Ten control cabinets a year need an inner panel that is wired on the bench and then put in through the door opening. The opening is 159.6 x 254.6 mm clear.

All positions are from the panel's middle, x to the right, y up:
- four M4 standoffs, 15 mm high, at (±71, ±116);
- a power supply of 0.34 kg, with M3 threads at x = −21.5 and 55.5, y = 4.5 and 109.5. Its screws come from behind, are 4 mm long, and may enter it by 2 mm at most;
- a rail for the 0.21 kg breaker, with M4 screws at (−69, 62) and (−43, 62);
- a circuit board on M3 standoffs at x = −60.5, 0 and 60.5, y = −112.5 and −31.5.

The cabinet hangs behind the machine's feet and pulls it backward, so every gram counts here.

The opening sets the outline: 158 x 248 mm passes with 0.8 mm to spare at each side and 3.3 mm above and below. Corners are rounded to 3 mm.

Thickness follows from the supply. A 4 mm screw that may enter by 2 mm needs a panel of 2 mm; a thinner one would let it touch the inside.

Aluminium 5052-H32 makes it 158 × 248 × 2 mm × 2.7 g/cm³ = 0.21 kg. Steel of the same thickness would weigh nearly three times that, behind the machine's feet. For about half a kilogram of bought units on four standoffs, the aluminium is stiff enough flat.

It is laser cut in one go, with sixteen holes: 4.5 mm for the standoffs and the breaker's rail, 3.4 mm for supply and board. No threads are cut in the thin sheet.

The part in build123d (millimetres):

```python
"""Mounting plate."""

import math
from build123d import *

M3_CLEAR = 3.4
M4_CLEAR = 4.5
BACK_W = 158
BACK_H = 248
BACK_T = 2
BACK_HOLES = [(x, y) for x in (-71, 71) for y in (-116, 116)]
SUPPLY_AT = (17, 57)
SUPPLY_HOLES = [(x, y) for x in (-52.5, 52.5) for y in (-38.5, 38.5)]
BREAKER_AT = (-56, 62)
DIN_HOLES = (-13, 13)
BOARD_AT = (0, -72)
BOARD_HOLES = [(x, y) for x in (-60.5, 0, 60.5) for y in (-40.5, 40.5)]


def turned(point, angle):
    c, s = math.cos(math.radians(angle)), math.sin(math.radians(angle))
    return (point[0] * c - point[1] * s, point[0] * s + point[1] * c)


SUPPLY_SCREWS = [(u + SUPPLY_AT[0], v + SUPPLY_AT[1]) for u, v in (turned(p, -90) for p in SUPPLY_HOLES)]
DIN_SCREWS = [(BREAKER_AT[0] + x, BREAKER_AT[1]) for x in DIN_HOLES]
BOARD_SCREWS = [(BOARD_AT[0] + x, BOARD_AT[1] + y) for x, y in BOARD_HOLES]

with BuildPart() as plate:
    with BuildSketch():
        RectangleRounded(BACK_W, BACK_H, 3)
        with Locations(*BACK_HOLES, *DIN_SCREWS):
            Circle(M4_CLEAR / 2, mode=Mode.SUBTRACT)
        with Locations(*SUPPLY_SCREWS, *BOARD_SCREWS):
            Circle(M3_CLEAR / 2, mode=Mode.SUBTRACT)
    extrude(amount=BACK_T)

result = plate.part
```
